Under a rotary table's dial, a clamp ring with six M5 screws on a 155 mm circle pulls up against the inner ring of a 165.1 mm bore bearing. Between the clamp and the dial's own face, which spans 144 to 164.1 mm in diameter around a hub, a gap of 1.03 mm remains; from one table to the next it varies by up to 0.4 mm either way. The part needed here fills that gap so that the clamp presses the bearing ring by 0.03 mm and no more. It runs in gear oil, and 400 are needed a year.

A press of 0.03 mm can't be held by the tolerances of a stack that varies by 0.4 mm, so the thickness is set last. The shim is cut by laser from 2 mm DC01 sheet, as up to 1.4 mm must be left after grinding, and both faces are ground until it is 0.03 mm thinner than the gap measured on its table. Its nominal thickness is 1 mm.

The bore is 144.5 mm, 0.25 mm clear of the hub all round. The outside is 164.1 mm, the full width of the dial's face, and stops short of the bearing's 165.1 mm bore, so the shim never slips under the ring that the clamp has to press.

Six 5.5 mm holes let the clamp's screws through. They leave 2.5 mm of steel inside and 1.8 mm outside, enough for a part that is only squeezed.

CAD program (FreeCAD, mm):

```python
"""Clamp shim. Between dial and clamp; it is ground so that the clamp nips the bearing's inner ring."""

import FreeCAD as App
import Part
from FreeCAD import Vector

M5 = (5, 0.8)
CLEARANCE = {M5: 5.5}
EDGE = 0.5
SHIM = 1  # the nominal thickness: each shim is ground to what its stack measures, from 0.6 to 1.4
DIAL_SEAL = (165.1, 190.5, 12.7)
DIAL_R = DIAL_SEAL[0] / 2
HUB_R = 72
CLAMP_BORE_R = HUB_R + 0.25
CLAMP_CIRCLE = 155
CLAMP_SCREWS = 6

shim = Part.makeCylinder(DIAL_R - EDGE, SHIM)
shim = shim.cut(Part.makeCylinder(CLAMP_BORE_R, SHIM))
for i in range(CLAMP_SCREWS):
    hole = Part.makeCylinder(CLEARANCE[M5] / 2, SHIM, Vector(CLAMP_CIRCLE / 2, 0, 0))
    hole.rotate(Vector(0, 0, 0), Vector(0, 0, 1), i * 360 / CLAMP_SCREWS)
    shim = shim.cut(hole)

result = shim
Part.show(result)
```
